A suction cup holder's slider hangs from this pin, which is fixed in an aluminium stem, slides 5 mm in a bush and carries a retaining ring at its top. Measured from the floor of the stem's hole, there is M2.5 × 0.45 thread from 0.7 to 5.3 mm and a reamed 2.97 mm H6 bore up to the stem's end at 10 mm; a spring of 4 mm inside diameter follows, the 3 mm bore bush lies between 14.5 and 22.5 mm over the stroke, and the ring (for a 5 mm shaft, 0.4 mm thick, groove 4.2 × 0.5 mm) rests on the guide's tip at 23.5 mm, over a recess 5.1 mm wide and 1 mm deep, with 3 mm of room above. It takes an 80 N pull, repeated landing shocks and 910 N mm of bending where it leaves the stem, in oily air; 20,000 a year.

Bending decides the material: 910 N mm on a 2.97 mm shank is 354 MPa, which would bend annealed 304 stainless. 420 can be hardened and tempered, resists rust and grinds to a good running surface.

The head needs about 4.6 mm of 3 mm wire, little enough to upset in one blow, so the blank is cold headed and its thread rolled. The head is then turned and grooved, and the shank ground to h5 after hardening. That one diameter fits the reamed bore and runs in the bush with 0.03 mm of play.

A 1.8 mm dog point seats on the hole's floor and fixes the ring's height. A 2.2 mm neck gives the thread its run-out, and a short cone leads the shank into the bore.

The head is 4.95 mm across. Below the groove it narrows to 4.7 mm, to enter the 5.1 mm recess freely, and a 0.15 mm radius eases the step to the shank. It ends 1.3 mm above the guide's tip.

The model, in build123d:

```python
"""Stem pin."""

from build123d import *

LEAD_IN = 0.3
UPPER_BORE = 3
RUN_PLAY = 0.03  # on the diameter, in the bush
STEM_IN = 2.6  # the extended stem reaches this far into the guide; its end seats the spring
PIN_D = UPPER_BORE - RUN_PLAY
PIN_HOLE_L = 10
PIN_THREAD_D = 2.5
PIN_THREAD_L = 4.1
PIN_TIP_D, PIN_TIP_L = 1.8, 1.4  # dog point
PIN_NECK_D, PIN_NECK_L, PIN_CONE_L = 2.2, 0.5, 0.7  # the thread's run-out, and the lead-in of the shank
HEAD_D, HEAD_CHAMFER = 4.95, 0.2
STEM_END_H = 1.3  # above the guide's tip
GROOVE_D, GROOVE_W = 4.2, 0.5  # for a 5 mm crescent ring
LAND_D, LAND_L = 4.7, 0.3  # the groove's lower wall, which enters the guide's recess freely
HEAD_ROOT_R = 0.15
NOSE_L = 4.3
FLANGE_H = 2.5
PLATE_GAP = 2.9
TIP_H = 0.8
WASHER_T = 1.6
NUT_H = 4
GUIDE_L = NOSE_L + FLANGE_H + PLATE_GAP + WASHER_T + NUT_H + TIP_H
RING_T = 0.4
NECK_UP = PIN_TIP_L + PIN_THREAD_L
CONE_UP = NECK_UP + PIN_NECK_L
SHANK_UP = CONE_UP + PIN_CONE_L
RING_UP = PIN_HOLE_L + GUIDE_L - STEM_IN
GROOVE_UP = RING_UP + RING_T - GROOVE_W  # the ring bears on the groove's upper wall
HEAD_UP = GROOVE_UP - LAND_L
PIN_L = RING_UP + STEM_END_H


def rim(part, d, z):
    """The circular edges of diameter d at height z."""
    return [e for e in part.edges().filter_by(GeomType.CIRCLE) if abs(2 * e.radius - d) < 1e-4 and abs(e.arc_center.Z - z) < 1e-4]


with BuildPart() as pin:
    with BuildSketch(Plane.XZ):  # dog point, thread, shank and head
        Polygon((0, 0), (PIN_TIP_D / 2, 0), (PIN_TIP_D / 2, PIN_TIP_L - LEAD_IN), (PIN_THREAD_D / 2, PIN_TIP_L), (PIN_THREAD_D / 2, NECK_UP),
                (PIN_NECK_D / 2, NECK_UP), (PIN_NECK_D / 2, CONE_UP), (PIN_D / 2, SHANK_UP), (PIN_D / 2, HEAD_UP), (LAND_D / 2, HEAD_UP), (LAND_D / 2, GROOVE_UP),
                (HEAD_D / 2, GROOVE_UP), (HEAD_D / 2, PIN_L), (0, PIN_L), align=None)
    revolve(axis=Axis.Z)
    with BuildSketch(Plane.XY.offset(GROOVE_UP)):  # ring groove
        Circle(HEAD_D)
        Circle(GROOVE_D / 2, mode=Mode.SUBTRACT)
    extrude(amount=GROOVE_W, mode=Mode.SUBTRACT)
    chamfer(rim(pin, HEAD_D, PIN_L), HEAD_CHAMFER)
    fillet(rim(pin, PIN_D, HEAD_UP), HEAD_ROOT_R)

result = pin.part
```
